- Job: the deck of a 5-inch quadcopter frame. It clamps four arm roots from above and carries the electronics.
- Datum: x forward, y from the centreline, in mm.
- Four M3 clamp screws arrive from the arms' side at (23.7, ±25.1) and (−23.7, ±25). They are tightened from below, with no tool in the bay.
- Four M3 screw tips stand 1.2 mm out of the arms at (18.2, ±8) and (−14.4, ±9.8) and locate the plate.
- Control boards: M3 on a 30.5 or 20 mm square centred at x = 2. Nothing may stand proud on the arms' side.
- Video unit: M2 on a 20 mm square centred at x = −52.
- M3 standoffs at (−32, ±12) and (−72, ±12). Others, 5 mm across flats, pass in front at (28, ±12).
- Load: up to 1.55 N m from each arm, shared with a plate below.
- 300 a year.

Everything here is a hole position in a flat sheet, so I rout it from 2.5 mm phenolic laminate.

The clamp screws need a thread that holds itself. Plain 4.2 mm holes take knurled nuts pressed in from the bay side, so the screws pull them tighter into the plate.

For the boards I use pressed studs, in 3 mm holes with seats 4.8 mm wide and 0.6 mm deep on the arms' face. The 0.5 mm heads then lie below it. The 20 mm square is countersunk to 6.5 mm on the same face for flat-head screws.

The holes for the locating tips are 3.2 mm. At the rear they lie close to both board patterns, and about 1.5 mm of laminate remains beside each seat.

The front edge stops at x = 24, 1.1 mm short of the passing standoffs. The tail narrows to 31 mm and has two slots for a cable tie.

The model, in FreeCAD:

```python
"""Upper plate, drawn upside down: z = 0 is the bay's face, z = MAIN_T the arms' face."""

import math

import FreeCAD as App
import Part
from FreeCAD import Vector

MAIN_T = 2.5
M3_CLEAR, M2_CLEAR = 3.2, 2.2
NUT_HOLE = 4.2  # plain through hole for an M3 broaching nut
STUD_HOLE, STUD_SEAT_D, STUD_SEAT_DEPTH = 3.0, 4.8, 0.6  # take an M3 broaching stud, its head 0.1 below the face
SINK_D = 6.5  # takes a DIN 7991 M3 head just below the face
FRONT_BOLTS = [(23.7, 25.1), (18.2, 8.0)]  # outer, inner
REAR_BOLTS = [(-23.7, 25.0), (-14.4, 9.8)]
BODY_Y, POST_Y = 15.5, 12.0
BAY_X = -32.0
TAIL_X = -72.0
STACK_X, STACK_PITCH, MINI_STACK_PITCH = 2.0, 30.5, 20.0  # flight stack, M3 on 30.5 and 20 squares
VIDEO_X, VIDEO_PITCH = -52.0, 20.0  # video unit, M2 on a 20 square
TIE_Y, TIE_L, TIE_W = 6.2, 3.6, 1.7  # cable tie slots
WAIST = (0, 17.6, 2)
UPPER_TAIL = [(-71.3, 0, 2.5), (-77.2, 3.8, 1.5), (-75.2, BODY_Y, 3.5)]
UPPER_FRONT = [(30.5, 23, 4), (24, 16, 5), (24, 5, 3), (21.5, 0, 3)]  # clears the standoffs that pass in front
UPPER_OUTLINE = [*UPPER_TAIL, (-35.5, BODY_Y, 17), (-27, 34.8, 6.5), WAIST, (25.5, 33.3, 5.5), *UPPER_FRONT]
UPPER_VENT = [(-58.2, 9.5, 1.2), (-47.6, 9.5, 2), (-43, 3.9, 1.2), (-49, 3.9, 3)]
UPPER_WINDOWS = [[(-68.8, 0, 2), (-65.2, 5.9, 1.5), (-52.8, 0, 1.2)], [(-35.9, 0, 3), (-34.2, 5.2, 1.2), (-30, 4.6, 2), (-26.6, 0, 1.5)]]


def whole(half):
    """All corners of an outline that is symmetric about x, from its +y half."""
    return half + [(x, -y, r) for x, y, r in reversed(half) if y]


def flipped(corners):
    return [(x, -y, r) for x, y, r in reversed(corners)]


def pairs(points):
    return [(x, side * y) for x, y in points for side in (1, -1)]


def square(x, pitch):
    return pairs([(x - pitch / 2, pitch / 2), (x + pitch / 2, pitch / 2)])


def posts(*xs):
    return pairs([(x, POST_Y) for x in xs])


def profile(corners):
    """The face of a polygon with rounded corners."""
    points = [Vector(x, y, 0) for x, y, r in corners]
    arcs = []
    for i, (x, y, r) in enumerate(corners):
        p = points[i]
        to_last = (points[i - 1] - p).normalize()
        to_next = (points[(i + 1) % len(points)] - p).normalize()
        half_angle = to_last.getAngle(to_next) / 2
        setback = r / math.tan(half_angle)
        middle = (to_last + to_next).normalize() * (r / math.sin(half_angle) - r)
        arcs.append((p + to_last * setback, p + middle, p + to_next * setback))
    edges = []
    for i, (start, middle, end) in enumerate(arcs):
        edges.append(Part.Arc(start, middle, end).toShape())
        edges.append(Part.LineSegment(end, arcs[(i + 1) % len(arcs)][0]).toShape())
    return Part.Face(Part.Wire(edges))


def slot(x, y):
    """The face of a cable tie slot, long in y."""
    r, h = TIE_W / 2, (TIE_L - TIE_W) / 2
    a, b = Vector(x + r, y - h, 0), Vector(x + r, y + h, 0)
    c, d = Vector(x - r, y + h, 0), Vector(x - r, y - h, 0)
    return Part.Face(Part.Wire([
        Part.LineSegment(a, b).toShape(),
        Part.Arc(b, Vector(x, y + TIE_L / 2, 0), c).toShape(),
        Part.LineSegment(c, d).toShape(),
        Part.Arc(d, Vector(x, y - TIE_L / 2, 0), a).toShape(),
    ]))


def holes(points, diameter):
    return [Part.makeCylinder(diameter / 2, MAIN_T + 2, Vector(x, y, -1)) for x, y in points]


OUTER_BOLTS, INNER_BOLTS = (pairs(bolts) for bolts in zip(FRONT_BOLTS, REAR_BOLTS))
STACK_BOLTS, MINI_STACK_BOLTS = square(STACK_X, STACK_PITCH), square(STACK_X, MINI_STACK_PITCH)

UP = Vector(0, 0, MAIN_T)
plate = profile(whole(UPPER_OUTLINE)).extrude(UP)
windows = [UPPER_VENT, flipped(UPPER_VENT), *map(whole, UPPER_WINDOWS)]
plate = plate.cut([profile(window).extrude(UP) for window in windows])
plate = plate.cut([slot(x, y).extrude(UP) for x, y in pairs([(TAIL_X, TIE_Y)])])
plate = plate.cut(holes(OUTER_BOLTS, NUT_HOLE))
plate = plate.cut(holes(INNER_BOLTS + posts(BAY_X, TAIL_X), M3_CLEAR))
plate = plate.cut(holes(square(VIDEO_X, VIDEO_PITCH), M2_CLEAR))

plate = plate.cut(holes(STACK_BOLTS, STUD_HOLE))
plate = plate.cut([Part.makeCylinder(STUD_SEAT_D / 2, STUD_SEAT_DEPTH, Vector(x, y, MAIN_T - STUD_SEAT_DEPTH)) for x, y in STACK_BOLTS])

# a 20 mm stack's own screws and nuts go in before the arms
plate = plate.cut(holes(MINI_STACK_BOLTS, M3_CLEAR))
plate = plate.cut([Part.makeCone(0, SINK_D / 2, SINK_D / 2, Vector(x, y, MAIN_T - SINK_D / 2)) for x, y in MINI_STACK_BOLTS])

result = plate
Part.show(result)
```
